A track frame on a mobile robot hangs beside the hull on a central hub, and this part steadies it at one further point. The hull's face and the frame's inner face are 95 mm apart. An M10 stud stands 19 mm out of the hull, and on the same axis an M10 screw comes through the frame and reaches 20 mm past its inner face. Take 370 N across the outer end, a third of the robot's loaded weight. The stud's other end is sealed inside the hull, so the part has to be tightened from outside, in a place open to mud and water. We need 120 a year.

Everything lies on one axis, so this is a turned bar: 6061-T6, 34 mm in diameter and 95 mm long, with both end faces square to the threads.

The diameter gives a broad foot on the hull. With 370 N at 95 mm the moment is 35 N m. At the threaded end the section modulus is about 3,830 mm³, so the stress is only 9 MPa.

Each end has an M10 thread 23 mm deep. That takes the 19 mm of stud and the 20 mm of screw without either one bottoming, so the faces clamp and not the thread ends.

To tighten it on the stud I drill an 8 mm hole across, 50 mm from the hull end, for a tommy bar. It lies between the two tapped holes and breaks into neither. A hole is quicker to make than spanner flats and leaves the bar round.

The part in CadQuery (millimetres):

```python
"""Beam spacer. Z runs outward from the robot's middle: the hull's face is at Z = 125, the frame's inner face at Z = 220."""

import math
import cadquery as cq

PITCH = {2.5: 0.45, 3: 0.5, 4: 0.7, 5: 0.8, 6: 1, 8: 1.25, 10: 1.5, 12: 1.5, 16: 1.5}
HULL_HALF = 125
HALF_WIDTH, TRACK_W = 285, 110
TRACK_MID = HALF_WIDTH - TRACK_W / 2
BEAM_T = 20
BEAM_IN = TRACK_MID - BEAM_T / 2


def tapped(m, z0, z1):
    """Blind threads from z0 to z1; the tap drill goes two pitches further."""
    drill = round(m - PITCH[m], 2 if m < 3 else 1)
    depth = z1 - z0
    start = cq.Workplane("XY", origin=(0, 0, z0))
    thread = start.circle(m / 2).extrude(depth)
    return thread.union(start.circle(drill / 2).extrude(depth + math.copysign(2 * PITCH[m], depth)))


part = (
    cq.Workplane("XY", origin=(0, 0, HULL_HALF))
    .circle(34 / 2)
    .extrude(BEAM_IN - HULL_HALF)
    .faces("|Z")
    .edges()
    .chamfer(0.5)
)
part = part.cut(tapped(10, HULL_HALF, HULL_HALF + 23))
part = part.cut(tapped(10, BEAM_IN, BEAM_IN - 23))
part = part.cut(cq.Workplane("YZ", origin=(0, 0, BEAM_IN - 45)).circle(8 / 2).extrude(20, both=True))  # for a tommy bar

result = part
```
